House the suction motor of a mains dust-emptying tower and lead its exhaust to a filter.

- Datum: motor axis; z from the floor, y aft.
- Above: a dust chamber's underside at z 205. Its screw bosses end at z 195, at (±58, ±34), for 2.9 mm screws.
- Motor: 1.1 kg; 108 mm across from z 163 to 198, 78 mm below that, with brush holders to radius 43. Air leaves downward at radius 42 to 51.
- Rubber mounts: a foot 40 mm across, standing at z 73, and a ring that needs a bore of 115.4 to 116 mm from z 188 to 201. The ring's lip, 93 mm across, presses on the chamber's underside and keeps the exhaust from the fan's inlet.
- Exhaust filter: starts at y 60.3, x ±39, z 69.4 to 114.
- Mains parts lie below, so no air may go there. The motor's leads pass down through the foot's centre.
- 950 W for at most 20 s a day, unattended.
- 60,000 a year.

The capsule hangs the motor in rubber, turns its air toward the rear and stands between mains parts and dust. Unattended use calls for a flame-retardant plastic. I take V0 polypropylene: if all 950 W × 20 s stayed in the 1.1 kg motor, it would warm by about 38 K, which PP stands.

The body is a stepped pot about 2.4 mm thick, wide round the fan and narrower round the motor. Air comes down the gap and enters a flue at the rear. Nine slots, 5 mm wide, face the filter and give about 1,480 mm². 

The floor is 3 mm thick and shut except for a 12 mm hole for the leads, which the foot seals. A collar 12 mm high, with a 40.2 mm bore, centres the foot. The upper bore suits the ring, but the flue opens it at the rear. Four ears meet the bosses at z 195, and the rim runs on to z 203.2.

Air that escapes into the tower can reach the mains parts, so the capsule must seal at both rim and filter. Through the opening at the rear, 73 mm wide, exhaust passes the ring and reaches the rim, which would leak if it met the chamber bare. The rim therefore ends at z 203.2, under a foam strip 5 mm wide and 2.5 mm thick, pressed to 1.8 mm. I ask the chamber's designer to have the strip glued on along the rim's outline. The flue's drafted rear wall stops 0.1 to 0.5 mm short of a filter 12 mm thick, and air would slip out between them. The filter has 12.7 mm of room between this wall and the stops behind it, so one of 13 mm would be pressed by only 0.3 mm. I ask its designer for 14 mm, which is pressed by 1.3 mm.

CAD program (FreeCAD, mm):

```python
"""Motor capsule. About the motor's axis. Its floor is shut; the air leaves through a flue at the rear."""

import math
import FreeCAD as App
import Part
from FreeCAD import Vector

FINE = 0.5  # degrees; on ribs, bosses and deep walls
CLEAR = 3.2
SIDES = (1, -1)
OVERHANG_Z = 114
FLUE_X = 38.9
FLUE_Y = 86.9
TOWER_WALL = 3
CHAMBER_Z = 205
SEAL_FITTED = 1.8  # the foam strip between rim and chamber, 2.5 when free
MOTOR_Y, CAPSULE_Z, EAR_Z = 26, 70, 195
CAPSULE_SCREWS = [(s * 58, MOTOR_Y + t * 34) for s in SIDES for t in SIDES]


def rect(x0, x1, y0, y1, r, z):
    """The outline of a rectangle with round corners, at level z."""
    def corner(x, y, start):
        circle = Part.Circle(Vector(x, y, z), Vector(0, 0, 1), r)
        return Part.ArcOfCircle(circle, math.radians(start), math.radians(start + 90))

    parts = [
        Part.LineSegment(Vector(x0 + r, y0, z), Vector(x1 - r, y0, z)),
        corner(x1 - r, y0 + r, 270),
        Part.LineSegment(Vector(x1, y0 + r, z), Vector(x1, y1 - r, z)),
        corner(x1 - r, y1 - r, 0),
        Part.LineSegment(Vector(x1 - r, y1, z), Vector(x0 + r, y1, z)),
        corner(x0 + r, y1 - r, 90),
        Part.LineSegment(Vector(x0, y1 - r, z), Vector(x0, y0 + r, z)),
        corner(x0 + r, y0 + r, 180),
    ]
    return Part.Wire([p.toShape() for p in parts])


def slot(a, b, width, way):
    """A slot with its round ends about a and b, extruded by the vector way."""
    end = (b - a).normalize() * (width / 2)
    side = (b - a).cross(way).normalize() * (width / 2)
    parts = [
        Part.LineSegment(a + side, b + side),
        Part.Arc(b + side, b + end, b - side),
        Part.LineSegment(b - side, a - side),
        Part.Arc(a - side, a - end, a + side),
    ]
    return Part.Face(Part.Wire([p.toShape() for p in parts])).extrude(way)


def spun(*profile):
    """A profile in (r, z) revolved about z."""
    points = [Vector(r, 0, z) for r, z in profile]
    face = Part.Face(Part.makePolygon(points + points[:1]))
    return face.revolve(Vector(0, 0, 0), Vector(0, 0, 1), 360)


def flue(t, a, b):
    """The flue, t inside its outline, from level a to level b, narrowing toward b."""
    x, y, r = FLUE_X - t, FLUE_Y - MOTOR_Y - t, 4 - t
    d = abs(b - a) * math.tan(math.radians(FINE))
    return Part.makeLoft([rect(-x, x, 0, y, r, a), rect(d - x, x - d, d, y - d, r - d, b)], True, True)


def flue_grille(reach=FLUE_Y - MOTOR_Y + 1):
    way = Vector(0, FLUE_Y - MOTOR_Y - 4 - reach, 0)
    return [
        slot(Vector(7.5 * k, reach, CAPSULE_Z + 8), Vector(7.5 * k, reach, OVERHANG_Z - 7), 5, way)
        for k in range(-4, 5)
    ]


floor, ears = CAPSULE_Z + TOWER_WALL, [(x, y - MOTOR_Y) for x, y in CAPSULE_SCREWS]
rim = CHAMBER_Z - SEAL_FITTED

capsule = spun((0, CAPSULE_Z), (49.5, CAPSULE_Z), (51, 148), (59.6, 157), (60.4, EAR_Z), (60.2, rim), (0, rim))
foot = [e for e in capsule.Edges if isinstance(e.Curve, Part.Circle) and abs(e.CenterOfMass.z - CAPSULE_Z) < 0.01]
capsule = capsule.makeFillet(3, foot)
for end in (CAPSULE_Z, rim):
    capsule = capsule.fuse(flue(0, EAR_Z, end)).removeSplitter()

capsule = capsule.cut(
    spun((0, floor), (47.1, floor), (48.6, 149), (57.2, 158), (58, CHAMBER_Z), (0, CHAMBER_Z))
)
capsule = capsule.cut(flue(2.2, CHAMBER_Z, floor)).removeSplitter()
for opening in flue_grille():
    capsule = capsule.cut(opening)

z = EAR_Z - TOWER_WALL
for x, y in ears:
    ear = slot(Vector(x, y, z), Vector(0.93 * x, 0.93 * y, z), 9, Vector(0, 0, TOWER_WALL))
    capsule = capsule.fuse(ear)
for x, y in ears:
    capsule = capsule.cut(Part.makeCylinder(CLEAR / 2, 3, Vector(x, y, EAR_Z - 3)))

# seat for the motor's foot
taper = 12 * math.tan(math.radians(FINE))
seat = Part.makeCone(44 / 2, 44 / 2 - taper, 12, Vector(0, 0, floor))
seat = seat.cut(Part.makeCone(40.2 / 2, 40.2 / 2 + taper, 12, Vector(0, 0, floor)))
capsule = capsule.fuse(seat)

# for its leads; the foot seals round it
capsule = capsule.cut(Part.makeCylinder(12 / 2, TOWER_WALL, Vector(0, 0, CAPSULE_Z)))

result = capsule.removeSplitter()
Part.show(result)
```
